A servo rotor's core, 45 mm long, is stacked from this sheet, which carries magnetic flux and passes 7.17 N m to the shaft. About the axis, the shaft's seat measures 24.045 to 24.055 mm, and its 4 mm key reaches a radius of 13.5 mm. Outside sit two rows of eight arc magnets, 12.6 mm wide, with an inner radius of 17.83 mm including glue; the second row must stand 7.5° off the first. The sheets should reach assembly as two firm packs, one for each row. Rings at both ends have 3 mm holes on a 32.5 mm circle, every 45° from the key, which can take anything that stands out of the core. Ninety sheets a motor come to 1.8 million a year.

At 1.8 million a year the sheet comes from a progressive die, in 0.5 mm M400-50A. Its outside is 35.6 mm, and eight ribs, 0.7 mm high and 1 mm wide, space the magnets.

One shape serves both rows. The poles stand 3.75° off the keyway, so turning the second pack over moves its magnets 7.5° from the first. No second die is needed.

The bore is held to 23.98 to 24.04 mm. That is 0.005 to 0.075 mm tight on the seat, so a pack never works loose on its key. The keyway is 4.04 mm wide and reaches a radius of 13.8 mm, 0.3 mm clear of the key's top.

Four half-sheared pegs, 1.5 mm across and 0.25 mm high, press into the pits of the next sheet and lock the pack. They stand at 45° to the keyway on a 15.6 mm radius, so the outermost ones enter holes in the end rings.

CAD program (CadQuery, mm):

```python
"""Rotor lamination."""

import math
import cadquery as cq

SHEET_T = 0.5
CORE_ID = 24
CORE_OD = 35.6
SHEET_BORE = CORE_ID + 0.02
CORE_KEY = (4, 40)
CORE_KEYWAY = 1.8
DIMPLES, DIMPLE_R, DIMPLE_D, DIMPLE_H = 4, 15.6, 1.5, 0.25  # half-sheared pegs lock the sheets into two packs
POLES, SKEW, POLE_RIB = 8, 7.5, (0.7, 1)  # ribs between the magnets: height, width


def turned(point, degrees):
    """A point of the plane, turned about the origin."""
    c, s = math.cos(math.radians(degrees)), math.sin(math.radians(degrees))
    return (point[0] * c - point[1] * s, point[0] * s + point[1] * c)


def rotor_rim():
    """The poles stand half the skew off the keyway, so the pack of the second row is simply turned over."""
    ribs = (
        cq.Workplane("XY")
        .polarArray(CORE_OD / 2, SKEW / 2 + 180 / POLES, 360, POLES)
        .rect(2 * POLE_RIB[0], POLE_RIB[1])
        .extrude(SHEET_T)
        .edges("|Z")
        .fillet(0.25)
    )
    return cq.Workplane("XY").circle(CORE_OD / 2).extrude(SHEET_T).union(ribs)


def rotor_keyway():
    return (
        cq.Workplane("XY")
        .center(CORE_ID / 2, 0)
        .rect(2 * CORE_KEYWAY, CORE_KEY[0] + 0.04)
        .extrude(SHEET_T)
        .edges("|Z")
        .fillet(0.25)
    )


DIMPLE_PLACES = [turned((DIMPLE_R, 0), (k + 0.5) * 360 / DIMPLES) for k in range(DIMPLES)]

bore = cq.Workplane("XY").circle(SHEET_BORE / 2).extrude(SHEET_T)
pegs = cq.Workplane("XY").pushPoints(DIMPLE_PLACES).circle(DIMPLE_D / 2).extrude(-DIMPLE_H)

# each peg sits in the pit of the sheet below; the outermost stand in a balance ring's holes
result = (
    rotor_rim()
    .cut(bore)
    .cut(rotor_keyway())
    .union(pegs)
    .cut(pegs.translate((0, 0, SHEET_T)))
)
```
